This part carries the rotating body of a phone gimbal on two flanged ball bearings, 10 x 19 x 5 mm with 21 x 1 mm flanges outward, whose outer faces lie at z = 11.6 and 28.6 mm on the vertical axis (z from the tripod face). It holds a motor stator, 22 mm bore, 35 mm outside, from z = 11.6 to 17.6 with windings to 19.1, inside a fixed 35.6 mm magnet ring; two side frames at x = ±20.1, each with four M2 screws at y = ±8.5, z = 27.8 and 32.6, and 3 mm pegs at y = ±13.3, z = 29; a sensor board at z = 34.6, held at x = ±13.8; and a port board at z = 22.5, held at x = ±12.2, y = 18, with its lead's solder joints underneath, round x = 0, y = 14.6, which must not touch the metal. A knock tips it with 1.8 N m, the stator's lead must pass upward with its plug on, and the yearly need is 50,000.

The air gap round the stator is only 0.3 mm, so bearing bore and stator seat must share one axis. I die-cast the part in A380 with about 0.4 mm or more of stock on both, then turn them in one chucking: the bore to 18.99 mm, the seat to 21.96 mm, with 1.5 mm of metal between.

The tipping moment gives 1,800 / 12 = 150 N at each bearing. A hub 24 mm across at its root backs the upper one.

A deck 1.6 mm thick clears the windings by 0.6 mm and joins the hub to two side walls. These are 3.4 mm thick at the foot, so the frame screws get about 3 mm of thread. Cast holes take the pegs. Posts tied to the walls carry the sensor board, and two low bosses the port board. A 3.5 mm slot, open at the deck's front edge, lets the stator's lead be laid in sideways.

The model, in FreeCAD:

```python
"""Pan housing."""

import FreeCAD as App
import Part
from FreeCAD import Vector
from math import radians, tan

CAST_DRAFT, CAST_RADIUS = 2, 0.5
BOSS_D = 4.8
THREAD = {2: (0.4, 1.6), 2.5: (0.45, 2.05), 4: (0.7, 3.3)}
TAP_DEPTH, DRILL_DEPTH = 5, 6.4  # blind M2 holes
PAN_BEARING = (10, 19, 5, 21, 1)  # F6800: bore, outside, width, flange diameter and width
BEARING_Z = (11.6, 28.6)  # outer faces of the pair
STATOR_BORE = 22
STATOR_Z = 11.6
STATOR_T = 6
DECK_Z, DECK_Y, HUB_D = (19.7, 21.3), (-16.5, 20.5), 24
SIDE_T, SIDE_TOP = 3.4, 36
FRAME_SCREWS = [(y, z) for y in (-8.5, 8.5) for z in (27.8, 32.6)]
FRAME_PEGS, PEG_D = [(-13.3, 29), (13.3, 29)], 3
LEAD_SLOT = (10.5, -10.5, 3.5)  # open to the deck's front edge, so that the pan motor's lead is laid in with its plug on: x, y, width
SENSOR_Z, SENSOR_SCREW_X = 34.6, 13.8
STOCK = 0.4  # left on cast seats for the lathe
HUB_BORE = PAN_BEARING[1] - 0.01
LEAD_WINDOW = (8, 3.4)  # in the deck, under the port board's solder joints
CHEEK_X = 20.1
PORT_BOARD_Z = 22.5
PORT_HOLES = [(-12.2, 18), (12.2, 18)]
PORT_WIRES = (0, 14.6)
UP, DOWN = Vector(0, 0, 1), Vector(0, 0, -1)


def pin(base, direction, d, height, draft=0):
    """Round boss or cored hole, d across at its base, that narrows along its direction."""
    if draft:
        return Part.makeCone(d / 2, d / 2 - height * tan(radians(draft)), height, base, direction)
    return Part.makeCylinder(d / 2, height, base, direction)


def blind_m2(x, y, z):
    """Tapped M2 hole downwards, with the drill's run-out and point."""
    core = THREAD[2][1]
    return [
        pin(Vector(x, y, z), DOWN, 2, TAP_DEPTH),
        pin(Vector(x, y, z), DOWN, core, DRILL_DEPTH),
        Part.makeCone(core / 2, 0, 0.3 * core, Vector(x, y, z - DRILL_DEPTH), DOWN),
    ]


def profile(*points):
    """A closed face through the points."""
    return Part.Face(Part.makePolygon([*points, points[0]]))


def span(u, v, z, inset=0):
    """A rectangle from u[0] to u[1] and from v[0] to v[1], drawn in by the inset."""
    x0, x1, y0, y1 = u[0] + inset, u[1] - inset, v[0] + inset, v[1] - inset
    return Part.makePolygon([Vector(x0, y0, z), Vector(x1, y0, z), Vector(x1, y1, z), Vector(x0, y1, z), Vector(x0, y0, z)])


def slot(start, end, radius, z):
    """Outline of a slot between two arc centres."""
    a, b = Vector(*start, z), Vector(*end, z)
    along = (b - a).normalize() * radius
    side = Vector(-along.y, along.x, 0)
    return Part.Wire([
        Part.LineSegment(a - side, b - side).toShape(),
        Part.Arc(b - side, b + along, b + side).toShape(),
        Part.LineSegment(b + side, a + side).toShape(),
        Part.Arc(a + side, a - along, a - side).toShape(),
    ])


def deck_window(start, end, width):
    """Slot through the deck that narrows downwards."""
    inset = (DECK_Z[1] - DECK_Z[0]) * tan(radians(3))
    return Part.makeLoft([slot(start, end, width / 2 - inset, DECK_Z[0]), slot(start, end, width / 2, DECK_Z[1])], True, True)


HUB_Z = (BEARING_Z[0] + PAN_BEARING[4], BEARING_Z[1] - PAN_BEARING[4])
SENSOR_SCREWS = [(-SENSOR_SCREW_X, 0), (SENSOR_SCREW_X, 0)]


def side_wall():
    wall = profile(
        Vector(CHEEK_X, DECK_Y[0], DECK_Z[0]),
        Vector(CHEEK_X, -DECK_Y[0], DECK_Z[0]),
        Vector(CHEEK_X, -DECK_Y[0] - 0.6, SIDE_TOP),
        Vector(CHEEK_X, DECK_Y[0] + 0.6, SIDE_TOP),
    ).extrude(Vector(-SIDE_T - 1, 0, 0))

    room = profile(
        Vector(CHEEK_X - SIDE_T, -20, DECK_Z[1]),
        Vector(CHEEK_X - SIDE_T + 0.5, -20, SIDE_TOP + 0.1),
        Vector(10, -20, SIDE_TOP + 0.1),
        Vector(10, -20, DECK_Z[1]),
    ).extrude(Vector(0, 40, 0))
    corner = Vector(CHEEK_X - SIDE_T, 0, DECK_Z[1])
    room = room.makeFillet(CAST_RADIUS, [e for e in room.Edges if e.CenterOfMass.distanceToPoint(corner) < 0.01])
    wall = wall.cut(room)

    height = SENSOR_Z - DECK_Z[1]
    boss = pin(Vector(SENSOR_SCREW_X, 0, DECK_Z[1]), UP, 5.6, height, CAST_DRAFT)
    u, v = (SENSOR_SCREW_X, CHEEK_X - 1), (-2.2, 2.2)
    rib = Part.makeLoft([span(u, v, DECK_Z[1]), span(u, v, SENSOR_Z, height * tan(radians(CAST_DRAFT)))], True, True)
    wall = wall.multiFuse([boss, rib]).removeSplitter()
    return wall.cut([pin(Vector(CHEEK_X, y, z), Vector(-1, 0, 0), PEG_D + 0.1, 2.2, CAST_DRAFT) for y, z in FRAME_PEGS])


def pan_housing_casting():
    shoulder = STATOR_Z + STATOR_T
    deck = Part.makeBox(2 * CHEEK_X, DECK_Y[1] - DECK_Y[0], DECK_Z[1] - DECK_Z[0], Vector(-CHEEK_X, DECK_Y[0], DECK_Z[0]))
    deck = deck.makeFillet(3, [e for e in deck.Edges if e.BoundBox.YMin > DECK_Y[1] - 0.01 and e.BoundBox.ZLength > 1])

    housing = deck.multiFuse([
        pin(Vector(0, 0, DECK_Z[1]), UP, HUB_D, HUB_Z[1] - DECK_Z[1], CAST_DRAFT),
        pin(Vector(0, 0, DECK_Z[0]), DOWN, HUB_D + 0.2, DECK_Z[0] - shoulder + STOCK, CAST_DRAFT),
    ]).removeSplitter()
    roots = [
        e for e in housing.Edges
        if isinstance(e.Curve, Part.Circle)
        and e.Curve.Radius > HUB_D / 2 - 0.01
        and any(abs(e.Curve.Center.z - z) < 0.01 for z in DECK_Z)
    ]
    housing = housing.makeFillet(CAST_RADIUS, roots)

    wall = side_wall()
    nose = pin(Vector(0, 0, shoulder - STOCK), DOWN, STATOR_BORE + 2 * STOCK + 0.3, shoulder - STOCK - HUB_Z[0], CAST_DRAFT)
    bosses = [pin(Vector(x, y, DECK_Z[1]), UP, BOSS_D, PORT_BOARD_Z - DECK_Z[1], CAST_DRAFT) for x, y in PORT_HOLES]
    housing = housing.multiFuse([wall, wall.mirror(Vector(0, 0, 0), Vector(1, 0, 0)), nose, *bosses]).removeSplitter()

    core_d = PAN_BEARING[1] - 2 * STOCK - 0.5
    housing = housing.cut(pin(Vector(0, 0, DECK_Z[0]), UP, core_d, HUB_Z[1] - DECK_Z[0], -CAST_DRAFT))
    housing = housing.cut(pin(Vector(0, 0, DECK_Z[0]), DOWN, core_d, 8, -CAST_DRAFT))

    reach = (LEAD_WINDOW[0] - LEAD_WINDOW[1]) / 2
    x, y = PORT_WIRES
    housing = housing.cut(deck_window((x - reach, y), (x + reach, y), LEAD_WINDOW[1]))
    return housing.cut(deck_window((LEAD_SLOT[0], DECK_Y[0] - 6), LEAD_SLOT[:2], LEAD_SLOT[2]))


def make_pan_housing():
    shoulder, bore, nose = STATOR_Z + STATOR_T, HUB_BORE / 2, STATOR_BORE / 2 - 0.02
    turned = profile(
        Vector(0, 0, 10),
        Vector(14, 0, 10),
        Vector(14, 0, shoulder),
        Vector(nose, 0, shoulder),
        Vector(nose, 0, HUB_Z[0] + 0.3),
        Vector(nose - 0.3, 0, HUB_Z[0]),
        Vector(bore + 0.3, 0, HUB_Z[0]),
        Vector(bore, 0, HUB_Z[0] + 0.3),
        Vector(bore, 0, HUB_Z[1]),
        Vector(0, 0, HUB_Z[1]),
    ).revolve(Vector(0, 0, 0), UP, 360)
    housing = pan_housing_casting().cut(turned)

    holes = []
    for side in (1, -1):
        holes += [pin(Vector(side * CHEEK_X, y, z), Vector(-side, 0, 0), 2, SIDE_T + 0.1) for y, z in FRAME_SCREWS]
    holes += [pin(Vector(x, y, PORT_BOARD_Z), DOWN, 2, 3) for x, y in PORT_HOLES]
    for x, y in SENSOR_SCREWS:
        holes += blind_m2(x, y, SENSOR_Z)
    for hole in holes:
        housing = housing.cut(hole)
    return housing.removeSplitter()


result = make_pan_housing()
Part.show(result)
```
